On a steered drive unit, one upright part joins the wheel's fixed spindle to the turntable above it, and also holds the travel reducer. Datum: the axle's line, at the spindle's seat; y toward the motor.

- Turntable: S355, underside 137 mm above the axle.
- Spindle: 156 mm flange on the seat, 110 mm spigot, eight M8 threads in the flange on a 134 mm circle.
- Reducer and motor: 110 mm square flange on a parallel seat at y = 23, four M8 screws on a 130 mm circle. The reducer's body passes inside the spindle, so the two must be in line.
- Wheel load 10.1 kN at y = -57; peak pull 3.2 kN at the floor, 125 mm below the axle.
- The turning hub comes to y = -4.
- Stay at least 40 mm above the floor.
- Quantity: 100 a year. Wet floors.

Spindle and reducer share one axis and sit on opposite faces, so a single plate between them keeps the unit short. I take 25 mm S355, laser cut with stock in the bore and welded to the turntable.

The seats are milled after welding, since heat would distort them. A 160 mm circle is sunk 1 mm into each face, which leaves the 23 mm between seats, and the 110 mm bore is cut in the same set-up as the spindle's seat.

The spindle's screws enter from the motor side. Their heads are sunk 8.5 mm, below the reducer's flange. The four tapped motor holes fall between them.

The plate is 156 mm wide, like the spindle's flange, and its lower end is round, 78 mm below the axle. Above the bore the load gives 10.1 kN × 68.5 mm = 0.69 kN m, or 43 MPa. Beside the bore, the clamped flange backs the narrower ring.

CAD program (build123d, mm):

```python
"""Wheel carrier. The axle is the z axis, toward the motor (the brief's y), and y points up; z = 0 is the unmilled face on the wheel's side, so the spindle's seat lies at z = 1."""

import math
from build123d import *

TABLE_Z = 262
WHEEL_D = 250
BEARING_ID = 110
SPINDLE_FLANGE = 156
SPINDLE_CIRCLE = 134
CARRIER_T = 25
SPOT_FACE = 160
SPOT_FACE_DEEP = 1
CARRIER_TOOLING = [(-40, 105), (40, 105)]  # holes for the mill's fixture
TRAVEL_MOTOR = dict(side=110, length=175, flange=12, pilot=95, circle=130, hole=9, shaft=19, reach=40, key=(6, 25), key_sink=3.5, key_at=-24)
AXLE_Z = WHEEL_D / 2
CLEAR = {3: 3.4, 4: 4.5, 5: 5.5, 6: 6.6, 8: 9, 10: 11, 12: 13.5}
SPOT = {4: 8, 5: 10, 6: 11, 8: 14, 10: 18, 12: 19}  # counterbores, half a millimetre deeper than the head
LEAD = 0.5  # lead-in chamfer


def polar(radius, angle):
    return radius * math.cos(math.radians(angle)), radius * math.sin(math.radians(angle))


def circle_of(d, count, start=0):
    return [polar(d / 2, start + 360 * k / count) for k in range(count)]


SPINDLE_SCREWS = circle_of(SPINDLE_CIRCLE, 8, 22.5)
TRAVEL_SCREWS = circle_of(TRAVEL_MOTOR["circle"], 4, 45)


def outline(points, plane=Plane.XY):
    """A closed face through (x, y) corners; a third number rounds that corner."""
    flat, ends = [Vector(*p[:2]) for p in points], []
    for k, here in enumerate(flat):
        radius = points[k][2] if len(points[k]) > 2 else 0
        back, on = (flat[k - 1] - here).normalized(), (flat[(k + 1) % len(flat)] - here).normalized()
        half = math.acos(max(-1, min(1, back.dot(on)))) / 2
        run = radius / math.tan(half)
        ends.append((here + back * run, here + (back + on).normalized() * (radius / math.sin(half) - radius) if radius else None, here + on * run))
    edges = []
    for (start, middle, end), following in zip(ends, ends[1:] + ends[:1]):
        if middle is not None:
            edges.append(Edge.make_three_point_arc(start, middle, end))
        if (following[0] - end).length > 1e-6:
            edges.append(Edge.make_line(end, following[0]))
    face = Face(Wire(edges))
    return plane * (face if face.normal_at().Z > 0 else -face)


def both_sides(half):
    """Corners of an outline that is symmetric about its second axis."""
    return [*half, *[(-p[0], *p[1:]) for p in reversed(half)]]


def contour(outside, inside):
    """(radius, z) corners of a turned piece from its outer and inner (diameter, z) steps; a third number chamfers that corner."""
    steps = [*outside, *reversed(inside)]
    flat, points = [Vector(s[0] / 2, s[1]) for s in steps], []
    for k, (step, here) in enumerate(zip(steps, flat)):
        sides = [here + (other - here).normalized() * step[2] for other in (flat[k - 1], flat[(k + 1) % len(flat)])] if len(step) > 2 else [here]
        points += [(p.X, p.Y) for p in sides]
    return points


def turned(outside, inside=None):
    return outline(contour(outside, inside or [(0, outside[0][1]), (0, outside[-1][1])]), Plane.XZ)


def carrier_outline():
    half = SPINDLE_FLANGE / 2
    return outline(both_sides([(half, -half, half), (half, TABLE_Z - AXLE_Z)]))


def heads(points, z):
    """Screws that go in along -z."""
    return [Pos(x, y, z) for x, y in points]


front, back = SPOT_FACE_DEEP, CARRIER_T - SPOT_FACE_DEEP
with BuildPart() as carrier:
    extrude(carrier_outline(), amount=CARRIER_T)
    revolve(turned([(SPOT_FACE, 0), (SPOT_FACE, front), (BEARING_ID + 2 * LEAD, front), (BEARING_ID, front + LEAD), (BEARING_ID, back), (SPOT_FACE, back), (SPOT_FACE, CARRIER_T)]),
            Axis.Z, mode=Mode.SUBTRACT)
    with Locations(*heads(SPINDLE_SCREWS, back)):
        CounterBoreHole(CLEAR[8] / 2, SPOT[8] / 2, 8.5)
    for places, d in ((TRAVEL_SCREWS, 8), (CARRIER_TOOLING, CLEAR[6])):
        with Locations(*places):
            Hole(d / 2)

result = carrier.part
```
